Design the pivot pin for the contact drive of a vacuum breaker. It joins two links to a crank at the top, and the same two links to a spring cup below: six pins a breaker, 12,000 a year.

- From the front link's outer face: link 0 to 4 mm, crank or cup 4.2 to 30.2 mm, second link 30.4 to 34.4 mm. All bores are 10 mm; the cup's is open from 8.2 to 26.2 mm.
- The pin must turn in the 26 mm wide middle piece, not in the thin links.
- Load: 2.0 kN from the middle piece, shared by both links.
- 10,000 closings and openings with blows, and no greasing in service.
- To adjust the contacts, a fitter must be able to draw the front link forward with both its pins, as one piece. The rear can be reached with pliers.
- Room to draw it: 43 mm in front of the pins' heads at the middle pole, and 45 mm at the rear pole. At the front pole a 40 mm collar on the crank's shaft stops the link after 28.6 mm; behind that pole 45 mm are free, and pliers reach its front as well.
- Dry air, from -25 °C.

The brief asks for a pin that stays fixed in one link, wears little, and comes out with that link.

**Fit.** Under the head, a seat of 10.03 mm and 4 mm length presses into the front link. The rest is 9.95 mm and turns in the crank or cup. In the crank the pressure is 2,000/(9.95 x 26) = 8 MPa; on the cup's two 4 mm lands it is 2,000/(9.95 x 8) = 25 MPa.

**Strength.** Each link takes 1.0 kN. Bending in the crank is 1,000 N x (15.2 - 6.5) mm/97 mm³ = 90 MPa, which leaves tempered 42CrMo4 ample reserve for blows.

**Surface.** The pin is turned, nitrided for a hard running face, then ground on seat and journal.

**Ends.** A head 14 mm across and 2 mm thick stops it at the front. At the rear, a groove 8 mm across takes a retaining clip, 0.2 mm behind the second link. With the clip off, 33.4 mm of travel frees the pin from the crank. The middle and rear poles have room for that. On the front pole the shaft's collar stops the link after 28.6 mm, with 4.8 mm of pin still in the crank. So there the pins are pressed into the rear link instead, with heads to the rear and clips to the front, and that link is drawn backward: 33.4 mm of the 45 mm that are free. The stack measures the same from either side, so the same pin fits.

The part in build123d (millimetres):

```python
"""Pole pin. Both are tight in one link, which is drawn 34 out to set the wipe; there is at least 43 of room in front of the middle and rear poles, and behind the front one, where the heads lie to the rear."""

from build123d import *

RUN = 0.05
TIGHT = 0.03
END_PLAY = 0.2
E_CLIP = {3.2: (7, 0.6), 6: (12, 0.7), 8: (16, 1), 10: (20, 1.2), 12: (23, 1.3)}
CRANK_W = 26
LINK_T = 4
PIN_D = 10


def outline(*points):
    """A point's third number rounds that corner."""
    with BuildSketch() as sketch:
        Polygon(*(point[:2] for point in points), align=None)
        for x, y, radius in (point for point in points if len(point) == 3):
            fillet(sketch.vertices().sort_by_distance((x, y, 0))[0], radius)
    return sketch.sketch


def half_section(*points):
    """(radius, height) points, to be revolved about Z."""
    return Plane.XZ * outline(*points)


def stepped(start, *steps, bore=0, lead=0.5, root=0):
    """Half section of a turned piece from height start, through steps of (diameter, height where it ends), with both ends chamfered."""
    points, z = [], start
    for d, end in steps:
        points += [(d / 2, z), (d / 2, end)]
        z = end
    for k in range(1, len(points) - 1, 2) if root else ():
        points[k + (points[k] > points[k + 1])] += (root,)
    first, last = points[0][0], points[-1][0]
    if lead:
        points = [(first - lead, start), (first, start + lead), *points[1:-1], (last, z - lead), (last - lead, z)]
    return half_section((bore / 2, start), *points, (bore / 2, z))


POLE_GRIP = CRANK_W + 2 * (END_PLAY + LINK_T)
grip = POLE_GRIP
seat_length = LINK_T
journal = PIN_D - RUN

with BuildPart() as pin:
    groove = grip + END_PLAY
    revolve(stepped(-2, (14, 0), (PIN_D + TIGHT, seat_length), (journal, groove),
                    (8, groove + E_CLIP[8][1] + 0.05), (journal, groove + 3)), Axis.Z)  # DIN 6799 groove 8

result = pin.part
```
